Outer covering for a low-voltage coil in a 600/5 A current transformer. It protects the enamelled wire and anchors the two leads soldered to it.

Positions are from the coil's axis and mid-length.

- **Coil:** 24.4 mm square outside, with 4.5 mm corner radii. It fills the bobbin between flanges at ±40.4 mm.
- **Flanges:** 26 mm square. The leads leave at one end, through 4 mm notches in the middle of two opposite sides.
- **Leads:** 1.5 mm² sleeved copper. They get bent and tugged while being spliced and soldered to the terminals. In service the terminals take any pull on the wiring.
- **Room:** on two opposite sides the housing wall comes within 12.8 mm of the axis.
- **Electrical:** the coil works at about 0.7 V (half of the 1.4 V that two in series give). The housing insulates it from the 720 V busbar.
- **Heat:** about 1 W per coil (5² A² x 0.04 ohm), in a closed housing inside a switchboard.
- **Assembly:** by hand, with the coil already on its bobbin.
- **Quantity:** 12,000 a year.

The flanges are wider than the coil, so a ready-made sleeve that fits the coil won't pass over them. I wind adhesive polyester tape in place, after the leads are soldered on. It needs no mould, and its adhesive holds it to the coil.

- **Length:** the tape covers the full 80.8 mm between the flanges. No enamel is left bare round the coil's outside, and the lead joints at the coil's end are held down too.
- **Thickness:** the total build is 0.2 mm. The coil's surface is 12.2 mm from the axis and the nearest wall is at 12.8 mm, so there is only 0.6 mm to share. The tape reaches 12.4 mm and leaves 0.4 mm for uneven winding. The housing does the busbar insulation, so a thicker build would use up that room for nothing.
- **Section:** it follows the coil and comes to 24.8 mm square with 4.7 mm corners. That keeps it below the edges of the 26 mm flanges, which take the knocks in handling.

The model, in build123d:

```python
"""Coil tape."""

from build123d import *

CUT = Mode.SUBTRACT
BOBBIN_L = 84
TUBE = 18.4
TUBE_R = 1.5
FLANGE_T = 1.6
BUILD = 3
TAPE = 0.2
COIL_L = BOBBIN_L - 2 * FLANGE_T
under = BUILD
thick = TAPE

with BuildPart() as wound:
    with BuildSketch():
        for build, mode in (under + thick, Mode.ADD), (under, CUT):
            RectangleRounded(TUBE + 2 * build, TUBE + 2 * build, TUBE_R + build, mode=mode)
    extrude(amount=COIL_L / 2, both=True)

result = wound.part
```
